On top of a robot's spray lance sits a 1 kg temperature sensor with a flat base, 100 mm along the lance and 110 mm across. The lance is an aluminium tube, 140 mm outside with a 5 mm wall, and pipes run close inside it, so nothing may pierce it. From the centre of the sensor's base, four M5 screws come down at ±41 mm along and ±47 mm across, and stand 7 mm out of the base. Provide a seat for the sensor that keeps its place through the robot's quick stops, in heat and wet graphite. One lance is built per robot, 120 a year.

A flat base on a round tube needs something to fill the gap. Strap clamps could slip round the tube in quick stops. A block welded to the tube cannot, and it leaves the wall whole. It is milled from 6061, to weld to the tube, and anodised afterwards.

Its underside follows the tube's 70 mm radius. At the crown it is 7 mm thick, too little for the screws, but they lie 47 mm to the side, where the curve leaves 25 mm of metal. The M5 threads are 9 mm deep there and stay well clear of the tube.

The block is 110 mm wide like the sensor, but only 96 mm long, so the sensor overhangs by 2 mm at each end. Narrow 2 mm flats finish the lower edges, where the curve would otherwise end in a sharp edge.

The part in FreeCAD (millimetres):

```python
"""Saddle. x runs along the lance from the robot's flange, and z up from the lance's axis; the centre of the sensor's base is at (296, 0, 77)."""

import math

import FreeCAD as App
import Part
from FreeCAD import Vector

DRILL_POINT = 140
PITCH = {3: 0.5, 4: 0.7, 5: 0.8, 6: 1, 8: 1.25, 10: 1.5, 12: 1.75, 16: 2, 20: 2.5, 24: 3}


def grid(us, vs):
    return [(u, v) for u in us for v in vs]


LANCE_D = 140
SADDLE_X, SADDLE_HALF, SENSOR_Z = (246, 346), 55, (77, 138, 150)
SENSOR_SCREWS = grid((SADDLE_X[0] + 9, SADDLE_X[1] - 9), (-47, 47))
size, length, grip = 5, 80, SENSOR_Z[2] - SENSOR_Z[0]
reach = math.ceil(length - grip + 2 * PITCH[size])


def spun(*profile):
    """The profile (radius, z), revolved about Z."""
    points = [Vector(radius, 0, z) for radius, z in profile]
    face = Part.Face(Part.makePolygon(points + points[:1]))
    return face.revolve(Vector(0, 0, 0), Vector(0, 0, 1), 360)


def tapped(shape, points, z, size, depth):
    step = PITCH[size]
    core = round((size - step) * 20) / 20
    end = depth + 2 * step
    tip = end + core / 2 / math.tan(math.radians(DRILL_POINT / 2))
    tool = spun((0, 0), (size / 2, 0), (size / 2, -depth), (core / 2, -depth), (core / 2, -end), (0, -tip))
    return shape.cut([tool.translated(Vector(x, y, z)) for x, y in points])


r, top, edge = LANCE_D / 2, SENSOR_Z[0], SADDLE_HALF - 2
foot = math.sqrt(r ** 2 - edge ** 2)
corners = [(edge, foot), (SADDLE_HALF, foot), (SADDLE_HALF, top), (-SADDLE_HALF, top), (-SADDLE_HALF, foot), (-edge, foot)]
points = [Vector(SADDLE_X[1] - 2, y, z) for y, z in corners]
edges = [Part.LineSegment(a, b).toShape() for a, b in zip(points, points[1:])]
edges.append(Part.Arc(points[-1], Vector(SADDLE_X[1] - 2, 0, r), points[0]).toShape())
saddle = Part.Face(Part.Wire(edges)).extrude(Vector(-(SADDLE_X[1] - SADDLE_X[0] - 4), 0, 0))
saddle = tapped(saddle, SENSOR_SCREWS, top, size, reach)

result = saddle
Part.show(result)
```
